A rover's stereo head needs a sunshade over its two cameras and their electronics. It lies on the head's upper edges, which fall 25 degrees toward the rear. Datum: the head's centre line and the front end of those edges, measured down the slope.

M3 threads wait at 125 mm to each side, 14 and 72 mm back, and at 37 mm to each side, 25 and 55 mm back. The cameras are 100 mm to each side, and their lenses reach 43 mm ahead of the datum, measured level. The head is 256 mm wide.

When the head tilts fully up, the tilt motor, 28 mm wide on the centre line, rises through the shade's plane from 69 mm back. It must not touch. Shade the outer flanks too. Keep it light, since it rides on the tilt axis. Three a year.

One sheet with two bends covers top and flanks without joints. I take 1.5 mm 5052-H32, light for the tilt axis and safe to bend at a 1.5 mm inside radius.

The top is 266 mm wide and runs from 45 mm ahead of the datum to 90 mm behind it. Those 45 mm are at the outer corners; over the middle of each lens the edge lies 43 mm ahead. On the slope that reaches 39 mm forward, so the top covers the lenses to within about 4 mm of their front. Between the cameras nothing needs shade, so the front edge is cut back almost to the datum there, which saves weight.

At each side a wing folds down by 45 degrees and shades the flank, for 328 mm overall. Its front corner is cut away at a slant.

The rear edge has a notch 44 mm wide that starts 62 mm back. The motor then passes with 8 mm at each side and 7 mm ahead. Eight 3.4 mm holes fit the head's threads. Laser and press brake need no tooling for three.

The model, in OpenSCAD:

```openscad
// Visor.

$fn = 96;

CLEAR_3 = 3.4;
HEAD_HALF = 128;
SIDE_T = 6;
RIB_X = 34;
RIB_T = 6;
VISOR_T = 1.5;
VISOR_HALF = 133;
VISOR_BACK = 90;
VISOR_FRONT = [[25, -2], [80, -42], [VISOR_HALF, -45]];
VISOR_NOTCH = [22, 62];
WING_ANGLE = 45;
WING_L = 41;
WING_TIP = [0, 88];
SIDE_VISOR_SCREWS = [14, 72];
RIB_VISOR_SCREWS = [25, 55];
eps = 0.01;

function polar(r, a) = [r * cos(a), r * sin(a)];

// The points and their mirror images, in order round an outline.
function both(points) = concat(
    points,
    [for (i = [len(points) - 1 : -1 : 0]) [-points[i][0], points[i][1]]]
);

front = VISOR_FRONT[2][1];

VISOR_SCREWS = both(concat(
    [for (v = SIDE_VISOR_SCREWS) [HEAD_HALF - SIDE_T / 2, v]],
    [for (v = RIB_VISOR_SCREWS) [RIB_X + RIB_T / 2, v]]
));
VISOR_EDGE = both(concat(
    VISOR_FRONT,
    [[VISOR_HALF, VISOR_BACK], [VISOR_NOTCH[0], VISOR_BACK], VISOR_NOTCH]
));
WING_EDGE = [
    [-eps, front], [4, front], [WING_L, WING_TIP[0]],
    [WING_L, WING_TIP[1]], [0, VISOR_BACK], [-eps, VISOR_BACK]
];

// Section of the bend between visor and wing, with inside radius VISOR_T.
module bend_section(steps = 24) {
    centre = [VISOR_HALF, -VISOR_T];
    polygon(concat(
        [[VISOR_HALF - eps, 0], [VISOR_HALF - eps, VISOR_T]],
        [for (i = [0 : steps]) centre + polar(2 * VISOR_T, 90 - WING_ANGLE * i / steps)],
        [for (i = [steps : -1 : 0]) centre + polar(VISOR_T, 90 - WING_ANGLE * i / steps)]
    ));
}

module wing() {
    translate([0, VISOR_BACK, 0])
        rotate([90, 0, 0])
            linear_extrude(VISOR_BACK - front)
                bend_section();

    translate([VISOR_HALF + VISOR_T * sin(WING_ANGLE), 0, -VISOR_T * (1 - cos(WING_ANGLE))])
        rotate([0, WING_ANGLE, 0])
            linear_extrude(VISOR_T)
                polygon(WING_EDGE);
}

module visor() {
    difference() {
        union() {
            linear_extrude(VISOR_T)
                polygon(VISOR_EDGE);
            wing();
            mirror([1, 0, 0])
                wing();
        }
        for (p = VISOR_SCREWS)
            translate([p[0], p[1], -eps])
                cylinder(d = CLEAR_3, h = VISOR_T + 2 * eps);
    }
}

visor();
```
